A delivery robot's touchscreen needs a support that guests can lean on.

Datum: the middle of four M4 nuts in a level steel plate, on its top face.
- Nuts at 40 mm ahead and behind, 143 mm to each side
- Display: 146 x 238 mm case; the centre of its back lies 45 mm ahead and 126 mm up, sloping 26 degrees down to the front. M3 threads on a 110 (along the slope) x 190 mm pitch. Its lead leaves 58 mm below the centre
- Computer under the display: 72 x 100 x 18 mm, four 4.5 mm holes on a 50 x 114 mm pitch
- Head cover: four M4 screws from above, on a 184 x 190 mm pitch round the display's centre, into the plane of its back
- Load: 100 N on the screen
- Room: 165 mm to each side
- 2,000 a year

Display, computer and cover all fasten near one sloping plane, so that plane becomes the part: a deck 204 mm long, with a cheek and an outward foot folded down on each side. It's one piece of 2 mm aluminium, laser cut, with four bends.

The cheeks stand 260 mm apart, outside the deck's own screw patterns. With 100 N in the middle the deck bends like a beam: 100 x 260 / 4 over a section 180 x 2 mm, past the lead's hole, makes 54 MPa. The alloy yields near 190. The display's case, screwed on top, stiffens the deck further.

The feet turn outward, so their screws can be driven from above. A 2 mm sheet is too thin for a good M4 thread. The cover's screws therefore go into clinched nuts, and the computer hangs on clinched studs. A 24 mm hole lets the display's lead through.

CAD program (FreeCAD, mm):

```python
"""Head bracket. The brief's datum lies at (18, 0, 887), and the front is -x."""

import math
import FreeCAD as App
import Part
from FreeCAD import Vector

SLOPE = 26
HEAD = App.Placement(Vector(-32, 0, 1024), App.Rotation(Vector(0, 1, 0), -SLOPE))  # the top of the display's case
DISPLAY_CASE = (146, 238, 12)
PLATE_T = 3
BRIDGE_T = 2
UPPER_DRIVE_Z = 884
CLINCH = {3: 4.2, 4: 5.4, 6: 8.7}  # holes for clinch nuts
HEAD_BRACKET_HALF, HEAD_BRACKET_X, HEAD_FEET_Y, HEAD_FEET_X, HEAD_SCREWS = 130, (-35, 72), 143, (-22, 58), (184, 190)
DISPLAY_HOLES = (110, 190)
DISPLAY_LEAD_U = -58
SCREEN_PC_HOLES = (50, 114)


def outline(*corners):
    """A flat polygon; a corner's third number rounds it."""
    points = [Vector(corner[0], corner[1], 0) for corner in corners]
    starts, ends, arcs = [], [], []
    for i, corner in enumerate(corners):
        point = points[i]
        if len(corner) == 2:
            starts.append(point)
            ends.append(point)
            arcs.append(None)
            continue
        radius = corner[2]
        before = (points[i - 1] - point).normalize()
        after = (points[(i + 1) % len(points)] - point).normalize()
        half_angle = before.getAngle(after) / 2
        setback = radius / math.tan(half_angle)
        middle = point + (before + after).normalize() * (radius / math.sin(half_angle) - radius)
        starts.append(point + before * setback)
        ends.append(point + after * setback)
        arcs.append(Part.Arc(starts[i], middle, ends[i]).toShape())
    edges = []
    for i, arc in enumerate(arcs):
        edges.append(Part.LineSegment(ends[i - 1], starts[i]).toShape())
        if arc:
            edges.append(arc)
    return Part.Face(Part.Wire(edges))


def grid(along_x, along_y, x=0, y=0):
    return [(x + i * along_x / 2, y + j * along_y / 2) for i in (-1, 1) for j in (-1, 1)]


def bend(centre, start, end, radius, thickness, length):
    """A square bend along x, from the direction start to the direction end about its centre."""
    middle = (start + end).normalize()
    outer = radius + thickness
    section = Part.Wire([
        Part.Arc(centre + start * outer, centre + middle * outer, centre + end * outer).toShape(),
        Part.LineSegment(centre + end * outer, centre + end * radius).toShape(),
        Part.Arc(centre + end * radius, centre + middle * radius, centre + start * radius).toShape(),
        Part.LineSegment(centre + start * radius, centre + start * outer).toShape(),
    ])
    return Part.Face(section).extrude(Vector(length, 0, 0))


deck = HEAD * App.Placement(Vector(0, 0, -DISPLAY_CASE[2] - BRIDGE_T), App.Rotation())
base, t = UPPER_DRIVE_Z + PLATE_T, BRIDGE_T
r = t  # inside radius of the bends
half, reach = HEAD_BRACKET_HALF - 2 * t, HEAD_SCREWS[0] / 2 + 10

top = outline((-reach, -half, 8), (reach, -half, 8), (reach, half, 8), (-reach, half, 8)).extrude(Vector(0, 0, t))
holes = []
for points, diameter in ((grid(*HEAD_SCREWS), CLINCH[4]), (grid(*SCREEN_PC_HOLES), 4), (grid(*DISPLAY_HOLES), 3.4), ([(DISPLAY_LEAD_U, 0)], 24)):  # clinch nuts, clinch studs, screws, lead
    for x, y in points:
        holes.append(Part.makeCylinder(diameter / 2, t + 2, Vector(x, y, -1)))
top = top.cut(holes).transformed(deck.toMatrix())

# the side at +y: bend, cheek, and a foot folded outward
top_bend = bend(Vector(14 - reach, half, -r), Vector(0, 0, 1), Vector(0, 1, 0), r, t, 2 * (reach - 14))
top_bend = top_bend.transformed(deck.toMatrix())

front, rear = [deck.multVec(Vector(u, 0, -r)) for u in (14 - reach, reach - 14)]
cheek = outline(
    (front.x, front.z),
    (HEAD_BRACKET_X[0], base + 50, 20),
    *[(x, base + 2 * t) for x in HEAD_BRACKET_X],
    (rear.x + 20, rear.z - 40, 20),
    (rear.x, rear.z),
).extrude(Vector(0, 0, t))
upright = App.Placement(Vector(0, HEAD_BRACKET_HALF, 0), App.Rotation(Vector(1, 0, 0), 90))
cheek = cheek.transformed(upright.toMatrix())

x0, x1 = HEAD_BRACKET_X
foot_bend = bend(Vector(x0, HEAD_BRACKET_HALF + r, base + t + r), Vector(0, -1, 0), Vector(0, 0, -1), r, t, x1 - x0)

inner, outer = HEAD_BRACKET_HALF + r, HEAD_BRACKET_HALF + 21
foot = outline((x0, inner), (x1, inner), (x1, outer, 3), (x0, outer, 3)).extrude(Vector(0, 0, t))
foot.translate(Vector(0, 0, base))
foot = foot.cut([Part.makeCylinder(4.5 / 2, t + 2, Vector(x, HEAD_FEET_Y, base - 1)) for x in HEAD_FEET_X])

side = top_bend.multiFuse([cheek, foot_bend, foot])
other_side = side.mirror(Vector(0, 0, 0), Vector(0, 1, 0))
bracket = top.multiFuse([side, other_side]).removeSplitter()

result = bracket
Part.show(result)
```
